A 15 mm coreless motor drives the first wheel of a servo's gear train through this pinion. Heights are from the motor's front face.

- Shaft: 1.2 mm across, with a flat 0.15 mm deep from 1.25 to 3.3 mm.
- Wheel: 35 teeth, module 0.3, pressure angle 20°, profile shift -0.45, standing at 2.2 to 3.2 mm, on an axis 6.6 mm away.
- Room: a well 3.8 mm across with its roof at 3.6 mm; the motor's nose fills it up to 0.8 mm.
- Load: 9.4 mN m at stall, up to 22,600 rpm, reversing all the time.
- The pinion may not slip or creep on the shaft. Grease is allowed.
- 5,000 a year.

The centre distance sets the tooth count: 2 × 6.6 / 0.3 - 35 = 9. So few teeth would be deeply undercut, so they are shifted out by 0.45, as far as the wheel is shifted in. The tips are then 3.49 mm across and clear the well.

At stall a tooth carries 9.4 / 1.35 = 7 N. Over the wheel's 1 mm face that is under 80 MPa with a form factor of 0.3, so brass is strong enough. It also turns, broaches and hobs easily. Wear against the steel wheel has to be tested.

The bore is broached with the shaft's flat and is 0.01 mm under its size, so the pinion presses on and the flat carries the torque. About 0.5 mm of metal is left under the tooth roots. A countersink leads the shaft in and stops on the end of the flat. At 2.2 mm long, the pinion reaches from 1.1 to 3.3 mm and covers the wheel's whole face.

CAD program (CadQuery, mm):

```python
"""Motor pinion. Z = 0 is its end toward the motor, 1.1 mm above the motor's front face."""

import math
import cadquery as cq


class Gear:
    def __init__(self, module, teeth, shift, backlash, topping=0):  # backlash comes off each tooth, topping off its tip
        self.module = module
        self.teeth = teeth
        self.shift = shift
        self.backlash = backlash
        self.topping = topping


MOTOR_PINION = Gear(0.3, 9, 0.45, 0.015, topping=0.04)
PRESSURE_ANGLE = 20
pitch_r = lambda gear: gear.module * gear.teeth / 2
stub_r = lambda gear: pitch_r(gear) + gear.module * gear.shift  # the pitch radius, moved out by the profile shift
tip_r = lambda gear: stub_r(gear) + gear.module - gear.topping
root_r = lambda gear: stub_r(gear) - 1.25 * gear.module
MOTOR_SHAFT_D = 1.2
MOTOR_SHAFT_FLAT = 0.15
MOTOR_PINION_B = 2.2
MOTOR_PINION_BORE = MOTOR_SHAFT_D - 0.01
BORE_LEAD_IN = 0.15  # of the bore


def polar(radius, angle):
    return radius * math.cos(angle), radius * math.sin(angle)


def half_tooth(gear, radius):
    """Half the angle that a tooth takes up at this radius."""
    involute = lambda a: math.tan(a) - a
    pressure = math.radians(PRESSURE_ANGLE)
    thickness = gear.module * (math.pi / 2 + 2 * gear.shift * math.tan(pressure)) - gear.backlash
    return thickness / (2 * pitch_r(gear)) + involute(pressure) - involute(math.acos(min(pitch_r(gear) * math.cos(pressure) / radius, 1)))


def toothed(gear):
    """Involute teeth, one of them on +X."""
    root, tip, base_r = root_r(gear), tip_r(gear), pitch_r(gear) * math.cos(math.radians(PRESSURE_ANGLE))
    foot = max(base_r, root)
    flank = [(r, half_tooth(gear, r)) for r in (foot + (tip - foot) * part for part in (0, 0.1, 0.3, 0.65, 1))]
    step, base = 2 * math.pi / gear.teeth, flank[0][1]
    outline = cq.Workplane("XY").moveTo(*polar(root, -base))
    for k in range(gear.teeth):
        middle = k * step
        up = [polar(r, middle - a) for r, a in flank]
        down = [polar(r, middle + a) for r, a in reversed(flank)]
        if foot > root:
            outline = outline.lineTo(*up[0])
        outline = (
            outline.threePointArc(up[1], up[2])
            .threePointArc(up[3], up[4])
            .threePointArc(polar(tip, middle), down[0])
            .threePointArc(down[1], down[2])
            .threePointArc(down[3], down[4])
        )
        if foot > root:
            outline = outline.lineTo(*polar(root, middle + base))
        outline = outline.threePointArc(polar(root, middle + step / 2), polar(root, middle + step - base))
    return outline.close()


def flatted(d):
    """Section of the motor's shaft, and of the bore that is pressed on it; the flat is toward +X."""
    x = d / 2 - MOTOR_SHAFT_FLAT
    y = math.sqrt((d / 2) ** 2 - x**2)
    return cq.Workplane("XY").moveTo(x, y).threePointArc((-d / 2, 0), (x, -y)).close()


pinion = (
    toothed(MOTOR_PINION)
    .extrude(MOTOR_PINION_B)
    .cut(flatted(MOTOR_PINION_BORE).extrude(MOTOR_PINION_B))
    .faces("<Z")
    .workplane(origin=(0, 0, 0))
    .cskHole(MOTOR_PINION_BORE / 2, MOTOR_SHAFT_D + 2 * BORE_LEAD_IN, 90, depth=MOTOR_PINION_B)
)

result = pinion
```
